Nine of these stand a toothed chain rim off the side of a big welded steel ring and pass the drive's torque into it, 7,500 N m at peak. From the ring's middle plane, the flat web that they stand on is at 15 mm and the back of the rim at 63.7 mm. The web is free from 780 to 830 mm radius, between a drum wall inside and a raised tyre outside. The rim's M12 countersunk screws lie on 810 mm radius and reach 15.4 mm past its back. With 60 machines a year and two rings in each, that makes 1,080 pieces.

Each boss is a short post, 63.7 − 15 = 48.7 high, loaded sideways at its top. One ninth of the torque is 7,500 / 0.81 / 9 = 1,030 N. The chain, at 857 mm radius, also pulls the whole rim to one side with 7,500 / 0.857 = 8,750 N, and a ninth of that is 970 N. Where both point the same way, a boss bears 2,000 N. At the foot of a 28 mm round that gives 2,000 × 48.7 / 2,155 = 45 MPa, so S235 bar has ample reserve if the nine share unevenly.

The diameter also suits the room. At 810 radius it leaves 16 to the drum and 6 to the tyre for the weld, and 8 of wall round an M12 thread. The thread is 22 deep for a screw that needs 15.4, and it stays blind, well above the weld.

Sawn round bar is the cheapest start. Saw cuts and welding would leave nine uneven heights, so the bosses are faced in one plane, drilled and tapped only on the finished ring.

CAD program (build123d, mm):

```python
"""Rim boss. z = 0 is its top, which bears the back of the rim; its foot stands on the web at z = -48.7."""

from math import radians, tan
from build123d import *

WEB_T = 30
RIM_T = 14.6
BOSS_D = 28
BOSS_TAP = 22
CHAIN_Y = 71
RIM_Y = CHAIN_Y - RIM_T / 2
COARSE = {6: (1, 5), 8: (1.25, 6.8), 10: (1.5, 8.5), 12: (1.75, 10.2), 16: (2, 14)}  # pitch, tap drill
DRILL_POINT = 140
TAP_RUN_OUT = 3
HANGING = (Align.CENTER, Align.CENTER, Align.MAX)


def turned(*outline):
    """A round body from its (radius, height) outline."""
    with BuildPart() as part:
        with BuildSketch(Plane.XZ):
            Polygon(*outline, align=None)
        revolve(axis=Axis.Z)
    return part.part


def point_length(d, angle=DRILL_POINT):
    return d / 2 / tan(radians(angle / 2))


def tapped_hole(d, depth, drill=DRILL_POINT):
    pitch, core = COARSE[d]
    floor = -depth - TAP_RUN_OUT * pitch
    return turned((0, 0), (0, floor - point_length(core, drill)), (core / 2, floor), (core / 2, -depth), (d / 2, -depth), (d / 2, 0))


with BuildPart() as boss:  # stands the toothed rim off the track
    Cylinder(BOSS_D / 2, RIM_Y - WEB_T / 2, align=HANGING)
    add(tapped_hole(12, BOSS_TAP), mode=Mode.SUBTRACT)

result = boss.part
```
